Outer side of a clean bench's hollow left wall. Depths run forward from the back, heights from the floor, "in" from the outer face; millimetres.

- Wall: height 650 to 1,584, depth 725 at the foot, front leaning back 6.5°. Close back and front to the inner sheet, 80 in.
- Stand: M6 bolts from below, 22.5 in, depths 100 and 585. Load 78 kg.
- Window: 375 square, centred at depth 310, height 972.
- M4 screws on top: roof, 50.5 in, depths 30, 250, 470; hinge, depth 606.5, 28.5 and 52.5 in.
- Up the slope: pulley 70 x 10 pokes through at 900, 53.8 in; its M4 screws 888 and 912, 32.5 in; buffer's M4 883, 70.5 in; 2 mm cover arm passes 834 upward, 18.5 in.
- Pulley and 44 square weight enter from above.
- Arms pass the front's inner edge; a sash guide starts 6.3 behind the front.
- Wiped with ethanol; 400 yearly.

One folded sheet makes the side, back, top flange and front post of the wall, so few seams need welding. It is 1.2 mm DC01, laser cut and folded, which needs no press tool at 400 a year. It is powder coated after welding.

- **Post.** The front flange is 80 mm wide, the full thickness of the wall. Its inner edge turns back 5.3 mm, so arms meet a bend and not a cut edge. The lip ends 1 mm short of the sash guide.
- **Foot.** A 42 mm flange takes the two M6 stand bolts in clinch nuts. It starts 65 mm behind the front, clear of the tool that folds the post.
- **Top.** A 62 mm flange carries the roof and hinge. A notch in its inner edge, 98 mm long, lets the weight and the pulley in.
- **Front slots.** 13.6 x 56 mm leaves the pulley 1.8 mm a side. The arm's slot is 5 mm wide, 1.5 mm clear each side.
- **Threads.** Six M4 clinch nuts serve roof, hinge and buffer, since 1.2 mm is too thin to tap. The pulley's screws pass through 4.5 mm holes.

The model, in build123d:

```python
"""Outer skin left, where it stands in the bench: x = 0 is the bench's middle and the outer face lies on x = -495.5;
the back lies on y = 0 with the front toward -y, and the floor is z = 0."""

from math import cos, radians, sin, tan
from build123d import *

UP, DOWN, RIGHT, LEFT, FRONT, BACK = (0, 0, 0), (180, 0, 0), (0, 90, 0), (0, -90, 0), (90, 0, 0), (-90, 0, 0)
SIDES = {"left": -1, "right": 1}
INWARD = {-1: RIGHT, 1: LEFT}
T, BRACKET_T = 1.2, 2  # sheet; the inside radius of every bend is one thickness
HALF, POST, DEPTH, BASE, TOP, LEAN = 495.5, 80, 725, 650, 1585, 6.5
INNER, EAVE = HALF - POST, TOP - T
FACE = Location((0, -DEPTH, BASE), (-LEAN, 0, 0))  # the leaning front: x across, y into the cabinet, z up the posts
WINDOW = 375
WINDOW_Y = -310
WINDOW_Z = 972
LINER_Y = -16
LINER_GAP = 1
WALL_FOOT = 42
CEILING = 1210
CHAMBER = 30
SHELF = CEILING + CHAMBER
PANEL_N = 24
PANEL_LOW = 547
PANEL_HIGH = 912
TUBE = 40
TUBE_WALL = 1.5
STAND_X = 473
STAND_DEPTH = 685
SIDE_RAIL = STAND_DEPTH - TUBE
TOP_BOLTS = (80, SIDE_RAIL - 80)
GLASS_T = 5
GLASS_N = 10.5
STROKE = 330
GUIDE_N = 6.3
HANDLE_X = 288
HANDLE_S = 128.5
HANDLE_PITCH = 64
HANGER_S = 522
HANGER_H = 44
HANGER_HOLES = (310, 392)
ROPE_N = -5
WASHER_T = 1
HANGER_FRONT = ROPE_N - BRACKET_T / 2
SHAFT = 50
PULLEY_HUB = 11.6
PULLEY_S = 900
ROPE_X = INNER + T + SHAFT / 2
COVER_LOW = 492
HINGE_X = 455
HINGE_T = 4
HINGE_HOLES = 12
STAY_X = 476
STOP_R = 111
LUG_X = 470
LUG_N = -26
LIGHT_X = 295
LIGHT_N = -26
FILTER = (780, 560)
FILTER_H = 69
FILTER_RIM = 18
FILTER_Y = -330
SQUEEZED = 5.3
FILTER_Z = SHELF + T + SQUEEZED
CLAMP_Z = FILTER_Z + FILTER_H + SQUEEZED
CLAMP_T = 3
CLAMP_X = 403.5
CLAMP_PITCH = 250
HOOD_X, HOOD_Y = ((size - FILTER_RIM) / 2 for size in FILTER)  # its walls stand over the middle of the gasket
HOOD_Z = CLAMP_Z + CLAMP_T
HOOD_H = 125
SKIRT = 25
SLOPE = 32
DECK, DECK_X = HOOD_Z + HOOD_H, HOOD_X - (HOOD_H - T - SKIRT) / tan(radians(SLOPE))
MOUNT_GRID = 320
UV_Y = -36
UV_L = 591
TRAY_SIZE = (260, 150)
TRAY_H = 12
INLET_PITCH = 60


def front_y(z, n=0):
    """The y of the plane n behind the posts' faces, at height z."""
    return -DEPTH + (z - BASE) * tan(radians(LEAN)) + n / cos(radians(LEAN))


def front_s(z, n=0):
    """How far up the posts that plane reaches height z."""
    return (z - BASE + n * sin(radians(LEAN))) / cos(radians(LEAN))


def on_face(x, n, s, turn=UP):
    return FACE * Location((x, n, s), turn)


def on_slope(x, y):
    """On the right flank of the plenum's hood."""
    return Location((DECK_X, y, DECK - T), (0, SLOPE, 0)) * Pos((x - DECK_X) / cos(radians(SLOPE)), 0, T)


def behind(places, grip):
    """The places of the nuts on the far side of what screws at these places clamp."""
    return [at * Location((0, 0, -grip), DOWN) for at in places]


def both(table):
    return table[-1] + table[1]


TRAY = Plane((INNER - TRAY_H, -320, 1490), (0, -1, 0), (-1, 0, 0)).location
SENSOR = TRAY * Location((80, 10, 0))
OUTLET = Plane((INNER, -75, 867), (0, -1, 0), (-1, 0, 0)).location  # NEMA 5-15R
INLET = Plane((HALF - POST / 2, 0, 689), (-1, 0, 0), (0, 1, 0)).location  # IEC 60320 C14
BALLAST = Plane((INNER, -48, 1500), (0, 0, 1), (-1, 0, 0)).location
HINGE_AXIS, HINGE_S = Vector(0, front_y(TOP), TOP + HINGE_T), front_s(TOP) + HINGE_T
HOLDERS = [Location((s * UV_L / 2, UV_Y, SHELF), (0, 0, 90 - 90 * s)) for s in (-1, 1)]
BASE_BOLTS = {s: [Location((s * STAND_X, -TUBE / 2 - y, BASE - TUBE_WALL), DOWN) for y in TOP_BOLTS] for s in (-1, 1)}
CLAMP_BOLTS = [Location((s * CLAMP_X, FILTER_Y + j * CLAMP_PITCH, SHELF), DOWN) for s in (-1, 1) for j in (-1, 0, 1)]  # turned from the work zone
PILLARS = [Location((s * CLAMP_X, FILTER_Y + y, SHELF), DOWN) for s in (-1, 1) for y in (-215, -72, 72, 215)]
COVER_SCREWS = [on_face(s * LUG_X, LUG_N, COVER_LOW, DOWN) for s in (-1, 1)]
LINER_TOP, LINER_LOW = ([Location((x, LINER_Y, z), BACK) for x in (-381, -127, 127, 381)] for z in (1219.5, 658))
LINER_SIDE = {s: [Location((s * (INNER - LINER_GAP - T), -7.5, z), INWARD[s]) for z in (718, 940, 1162)] for s in (-1, 1)}
ROOF_SIDE = {s: [Location((s * 445, y, TOP)) for y in (-30, -250, -470)] for s in (-1, 1)}
ROOF_FRONT = [Location((x, front_y(EAVE, PANEL_N) + 16, TOP)) for x in (-390, 0, 390)]
PANEL_TOP, PANEL_FOOT = ([on_face(x, PANEL_N, s, FRONT) for x in (-390, -130, 130, 390)] for s in (PANEL_HIGH - 9, PANEL_LOW + 8))
WALL_LEAF, COVER_LEAF = ({s: [Location((s * HINGE_X + i * HINGE_HOLES, HINGE_AXIS.Y + j * HINGE_HOLES, TOP + HINGE_T)) for i in (-1, 1)]
                          for s in (-1, 1)} for j in (1, -1))
PULLEY_SCREWS = {s: [on_face(s * 463, 0, PULLEY_S + k, FRONT) for k in (-12, 12)] for s in (-1, 1)}
BUFFERS, BUFFER_SEAT = [on_face(s * 425, 0, HANGER_S + HANGER_H / 2 + STROKE + 9.4, FRONT) for s in (-1, 1)], 2.8
ROPE_EYES = [on_face(s * ROPE_X, HANGER_FRONT, HANGER_S, FRONT) for s in (-1, 1)]
SCREWS = {  # M4 x 8, by what they fix; their seats are masked from the paint, so they earth the panels too
    "Liner": LINER_TOP + LINER_LOW + both(LINER_SIDE),
    "Roof": both(ROOF_SIDE) + ROOF_FRONT,
    "Service panel": PANEL_TOP + PANEL_FOOT,
    "Pulley bracket": both(PULLEY_SCREWS),
    "Sash buffer": [at * Pos(0, 0, BUFFER_SEAT) for at in BUFFERS],
    "Diffuser": [at * Pos(0, 0, CHAMBER + T) for at in PILLARS],
    "Inlet plate": [INLET * Location((i * INLET_PITCH / 2, j * INLET_PITCH / 2, T)) for i in (-1, 1) for j in (-1, 1)],
    "Tray": [TRAY * Location((i * (TRAY_SIZE[0] / 2 + 10), j * 55, T - TRAY_H)) for i in (-1, 1) for j in (-1, 1)],
    "Lamp holder": [at * Location((20, 0, -3), DOWN) for at in HOLDERS],
    "Outlet": [OUTLET * Location((0, j * 40, 3)) for j in (-1, 1)],
    "Ballast": [BALLAST * Location((i * 68, 0, 3)) for i in (-1, 1)],
    "Pressure sensor": [SENSOR * Location((i * 26, 0, 3)) for i in (-1, 1)],
    "Work light": [on_face(i * LIGHT_X, LIGHT_N, COVER_LOW, DOWN) for i in (-1, 1)],
}
HANDLE_SCREWS, HANGER_SCREWS = ([on_face(i * x, GLASS_N + GLASS_T + WASHER_T, s, BACK) for i in (-1, 1) for x in xs] for xs, s in (
    ((HANDLE_X - HANDLE_PITCH / 2, HANDLE_X + HANDLE_PITCH / 2), HANDLE_S), (HANGER_HOLES, HANGER_S)))
MOUNTS = [Location((i * MOUNT_GRID / 2, FILTER_Y + j * MOUNT_GRID / 2, DECK)) for i in (-1, 1) for j in (-1, 1)]
TAPS = [on_slope(310, -450), Location((CLAMP_X, -470, SHELF + T))]  # pressure over and under the filter
NUTS = {  # M4 clinch nuts, by the sheet that they are pressed into
    **{f"Outer skin {name}-1": behind(ROOF_SIDE[s] + SCREWS["Inlet plate"] * (s > 0), 2 * T) + behind(WALL_LEAF[s], HINGE_T + 2 * T)
       + behind([BUFFERS[s > 0]], T) for name, s in SIDES.items()},
    "Inner skin left-1": behind(LINER_SIDE[-1], LINER_GAP + 2 * T),
    "Inner skin right-1": behind(LINER_SIDE[1], LINER_GAP + 2 * T) + behind(SCREWS["Tray"], 2 * T) + behind(SCREWS["Outlet"] + SCREWS["Ballast"], 3 + T),
    "Shelf-1": behind(LINER_TOP + PANEL_FOOT, 2 * T) + behind(SCREWS["Lamp holder"], 3 + T) + behind(PILLARS + TAPS[1:], T),
    "Cover-1": behind(COVER_SCREWS, T),
    "Head rail-1": behind(ROOF_FRONT + PANEL_TOP, 2 * T),
    "Worktop-1": behind(LINER_LOW, 2 * T),
    "Plenum hood-1": behind(MOUNTS + TAPS[:1], T),
    "Tray-1": behind(SCREWS["Pressure sensor"], 3 + T),
    **{f"Stay arm {name}-1": behind(COVER_LEAF[s], HINGE_T + T + BRACKET_T) for name, s in SIDES.items()},
    **{f"Pulley bracket-{k}": behind(PULLEY_SCREWS[s], T + BRACKET_T) for k, s in ((1, -1), (2, 1))},
    **{f"Hanger-{k + 1}": behind(HANGER_SCREWS[2 * k:2 * k + 2], GLASS_T + 2 * WASHER_T + BRACKET_T) + behind([ROPE_EYES[k]], BRACKET_T)
       for k in (0, 1)},
}
NUTS_M6 = {**{f"Outer skin {name}-1": behind(BASE_BOLTS[s], TUBE_WALL + T) for name, s in SIDES.items()},
           "Clamp frame-1": behind(CLAMP_BOLTS, HOOD_Z - SHELF)}
CLEAR_M4 = 4.5
CLINCH_M4 = 5.4
CLINCH_M6 = 8.7


def sheet(plane, outline, flanges, t=T):
    """Base flange with edge flanges. The outline runs anticlockwise and the metal rises t above the plane.
    flanges = {edge: [(angle, length), ...]}: a positive angle folds up; sizes run to the sharp corners of the underside."""
    def setback(legs):
        return (2 * t if legs[0][0] > 0 else t) * tan(radians(abs(legs[0][0]) / 2)) if legs else 0

    points, flat = [Vector(p) for p in outline], []
    for i, p in enumerate(points):
        u, v = (p - points[i - 1]).normalized(), (points[(i + 1) % len(points)] - p).normalized()
        flat.append(p + (v * setback(flanges.get((i - 1) % len(points))) - u * setback(flanges.get(i))) / u.cross(v).Z)
    with BuildPart() as folded:
        with BuildSketch(plane):
            Polygon(*flat, align=None)
        extrude(amount=t)
        for i, legs in flanges.items():
            a, b = flat[i], flat[(i + 1) % len(flat)]
            at = plane.location * Plane((a + b) / 2, b - a, (b - a).cross(Vector(0, 0, 1))).location
            with BuildSketch(mode=Mode.PRIVATE) as section:
                Rectangle((b - a).length, t, align=(Align.CENTER, Align.MIN))
            for k, (angle, length) in enumerate(legs):
                pivot = Pos(0, 2 * t if angle > 0 else -t)
                revolve(at * section.sketch, Axis((at * pivot).position, at.x_axis.direction * -angle), abs(angle))
                at = at * pivot * Rot(-angle, 0, 0) * pivot.inverse()
                straight = length - setback(legs[k:]) - setback(legs[k + 1:])
                extrude(at * section.sketch, straight)
                at = at * Pos(0, 0, straight)
    return folded.part


def holes(d, places, reach=8):
    """Round holes through the wall at each place."""
    with Locations(*places):
        Cylinder(d / 2, 2 * reach, mode=Mode.SUBTRACT)


def opening(place, width, height, radius=2, reach=3):
    with BuildSketch(place) as shape:
        RectangleRounded(width, height, radius)
    extrude(shape.sketch, reach, both=True, mode=Mode.SUBTRACT)


side = -1

foot = 65 - DEPTH  # the foot flange starts behind a relief, clear of the tool that folds the post
outline = [(-DEPTH, BASE), (foot - T, BASE), (foot - T, BASE + 3 * T), (foot, BASE + 3 * T), (foot, BASE), (0, BASE), (0, EAVE), (front_y(EAVE), EAVE)]
name = f"Outer skin {'right' if side > 0 else 'left'}-1"
with BuildPart() as skin:
    add(sheet(Plane.YZ.offset(-HALF), outline, {4: [(90, WALL_FOOT)], 5: [(90, POST)], 6: [(90, 62)], 7: [(90, POST), (90, GUIDE_N - 1)]}))
    if side > 0:
        mirror(about=Plane.YZ, mode=Mode.REPLACE)
        opening(INLET, 50, 42)
    opening(Location((side * HALF, WINDOW_Y, WINDOW_Z), RIGHT), WINDOW, WINDOW, T)
    opening(on_face(side * ROPE_X, 0, PULLEY_S, FRONT), PULLEY_HUB + 2, 56)
    opening(Location((side * 450, -544, EAVE)), 70, 98)  # weight and pulley go in here
    opening(on_face(side * (STAY_X + BRACKET_T / 2), 0, HINGE_S - STOP_R / 2, FRONT), 5, STOP_R, 1, 2)  # for the stay arm's tail
    holes(CLINCH_M4, NUTS[name], 3)
    holes(CLINCH_M6, NUTS_M6[name])
    holes(CLEAR_M4, PULLEY_SCREWS[side])

result = skin.part
```
